The dome of our paint hood is built in four segments. Yours is a side: from x −100 to 100, with y outward from the hood's axis and z up from the painted wall (mm). The dome is oval outside, 568 × 324 at z 36 and 388 × 240 at z 240.

- Below: the rim. Its M4 screws come up through the segment's flange at (±51, 171) into threads in the cage's earthed floor, a 4.8 mm plate that lies on the flange round the dome.
- Neighbour segments at x ±100: M4 at y 147.5, z 90 and y 124, z 190.
- Deck on top: M4 threads at (±64, 106).
- An optical M18 × 1 sensor, barrel 26 long, at x 0, z 122, looks level at the axis through a 12 mm window in an inner liner, whose outside is at y 85.

Suction draws paint mist up between liner and dome. The lens must stay clean. Weather and solvent outside; our printer takes 360 mm. We need 24 a year.

Mist flows exactly where the sensor has to look, so the segment includes a tube from the sensor to the liner. It ends 0.6 mm short of it. Two 9 mm vents beside the sensor let the suction draw clean air in, past the lens and out through the window. The lens stands 36 mm back from the window.

At 24 a year this is a print, in PETG, standing on its flange. The tube is square and stands on one corner, so its inside needs no support. Conductive, solvent-proof paint seals the surface.

The wall is 3 mm and the flange 4 mm. At each seam a 3 mm rib takes the M4 screws to the neighbour. A raised ring, 100 mm across at its middle, stiffens the wall round the sensor.

Threads do not last in plastic: the sensor screws into a nut bonded in a 24.3 mm hexagon, and the deck's screws go into melted-in inserts.

CAD program (CadQuery, mm):

```python
"""Shell side. It is drawn on the -y side of the hood's axis, so outward is -y here."""

from math import cos, radians, sin, sqrt
import cadquery as cq

SHEET = 2.28
PLATE_3 = 3.04
PLATE_10 = 9.53
CLEAR = {3: 3.4, 4: 4.5, 5: 5.5, 6: 6.6, 8: 9, 10: 10.5}

RIM_SEAT_Z = 24
GRILLE_Z = RIM_SEAT_Z + PLATE_10
SHELL_Z, SHELL_FLANGE, SHELL_WALL, SHELL_TOP = GRILLE_Z + SHEET, 4, 3, 240
FLOOR_Z = SHELL_Z + SHELL_FLANGE
DUCT_Z = SHELL_TOP + PLATE_3
SHELL_ROWS = [(SHELL_Z, 284, 162), (100, 279, 147), (160, 260, 132), (205, 229, 124), (SHELL_TOP, 194, 120)]
SEAM_X, SEAM_RIB, SEAM_T, SEAM_BOLTS = 100, 14, 3, [(-147.5, 90), (-124, 190)]
SENSOR_Z, SENSOR_SEAT, SENSOR_NUT = 122, (131, 147), (24, 4)
BEAD, BEAD_Y, BEAD_LEAN = (50, 20), 126, 13  # a raised bead stiffens the wall round each sensor: radii of its ring and its section
PURGE_ROWS = [(150, 56), (76, 23)]
PURGE_WALL = 2.5
PURGE_VENT_X = 22.5
PURGE_VENT_D = 9
PURGE_GAP = 0.6
DUCT_ROWS = [(DUCT_Z, 176, 104), (300, 162, 102), (370, 130, 94), (425, 92, 81), (462, 76, 76)]
DUCT_WALL = 3
RIM_OVAL = (306, 184)
LINER_ROWS = [(SHELL_Z, 236, 114), (250, 60, 38)]
LINER_T = 1.5


def on_oval(a, b, angle):
    """The two points of an oval that lie on this side of the hood."""
    x, y = round(a * cos(radians(angle))), round(b * sin(radians(angle)))
    return [(-x, -y), (x, -y)]


RIM_BOLTS, DECK_BOLTS = on_oval(296, 174, 80), on_oval(186, 113, 70)


def rounds(points, d, low, high, plane="XY"):
    """Round bosses between two heights over a plane."""
    return cq.Workplane(plane).workplane(offset=low).pushPoints(points).circle(d / 2).extrude(high - low)


def oval_body(rows, more=0):
    """Smooth solid through level ovals (z, a, b), grown by more."""
    ovals = [
        cq.Wire.makeEllipse(a + more, b + more, cq.Vector(0, 0, z), cq.Vector(0, 0, 1), cq.Vector(1, 0, 0))
        for z, a, b in rows
    ]
    return cq.Workplane(obj=cq.Solid.makeLoft(ovals))


def oval_plate(oval, thickness, low=0):
    return cq.Workplane("XY").workplane(offset=low).ellipse(*oval).extrude(thickness)


LINER_OUTSIDE = [(z, a + 1.3 * LINER_T, b + 1.06 * LINER_T) for z, a, b in LINER_ROWS]


def shell_between_seams():
    """The green dome's wall, flange and deck, parted at the seams."""
    room = oval_body(SHELL_ROWS, -SHELL_WALL).intersect(
        cq.Workplane("XY").rect(1000, 1000).extrude(SHELL_TOP - 10)
    )
    shell = (
        cq.Workplane("XY")
        .pushPoints([(-SEAM_X, 0), (SEAM_X, 0)])
        .box(2 * SEAM_T, 500, SHELL_TOP + 10, centered=(True, True, False))
        .intersect(oval_body(SHELL_ROWS, SEAM_RIB))
        .union(oval_body(SHELL_ROWS))
        .union(oval_plate(RIM_OVAL, SHELL_FLANGE, SHELL_Z))
        .cut(room)
        .cut(oval_plate([half - DUCT_WALL for half in DUCT_ROWS[0][1:]], 20, SHELL_TOP - 15))
        .cut(rounds(RIM_BOLTS, CLEAR[4], SHELL_Z, FLOOR_Z))
        .cut(rounds(DECK_BOLTS, 5, SHELL_TOP - 10, SHELL_TOP))
    )
    for x in (-SEAM_X, SEAM_X):
        shell = shell.cut(rounds(SEAM_BOLTS, CLEAR[4], x - SEAM_T, x + SEAM_T, "YZ"))
    return shell.intersect(
        cq.Workplane("XY", origin=(0, -125, 0)).rect(2 * SEAM_X, 250).extrude(SHELL_TOP + 10)
    )


def purge_tube(less=0):
    """Square and standing on a corner, so that it prints without support inside."""
    sections = [
        cq.Sketch()
        .rect(side - 2 * less, side - 2 * less, angle=45)
        .vertices()
        .fillet(6 - less)
        .moved(cq.Location(cq.Vector(0, 0, y)))
        for y, side in PURGE_ROWS
    ]
    tube = cq.Workplane("XZ", origin=(0, 0, SENSOR_Z)).placeSketch(*sections).loft()
    if less:
        return tube.intersect(cq.Workplane("XZ").rect(500, 500).extrude(SENSOR_SEAT[0]))
    return tube.intersect(oval_body(SHELL_ROWS, -1)).cut(oval_body(LINER_OUTSIDE, PURGE_GAP))


def make_shell_side():
    across_flats, deep = SENSOR_NUT
    bead = (
        cq.Workplane(obj=cq.Solid.makeTorus(*BEAD))
        .rotate((0, 0, 0), (1, 0, 0), 90 - BEAD_LEAN)
        .translate((0, -BEAD_Y, SENSOR_Z))
        .cut(oval_body(SHELL_ROWS, -1))
    )
    nut = (
        cq.Workplane("XZ", origin=(0, 0, SENSOR_Z))
        .workplane(offset=SENSOR_SEAT[1] - deep)
        .polygon(6, 2 * (across_flats + 0.3) / sqrt(3))
        .extrude(deep)
    )
    vents = [(-PURGE_VENT_X, SENSOR_Z), (PURGE_VENT_X, SENSOR_Z)]
    return (
        shell_between_seams()
        .union(bead)
        .union(purge_tube())
        .union(rounds([(0, SENSOR_Z)], 34, *SENSOR_SEAT, "XZ"))
        .cut(purge_tube(PURGE_WALL))
        .cut(rounds([(0, SENSOR_Z)], 18.4, *SENSOR_SEAT, "XZ"))
        .cut(rounds(vents, PURGE_VENT_D, *SENSOR_SEAT, "XZ"))
        .cut(nut)  # the nut is bonded in
    )


result = make_shell_side()
```
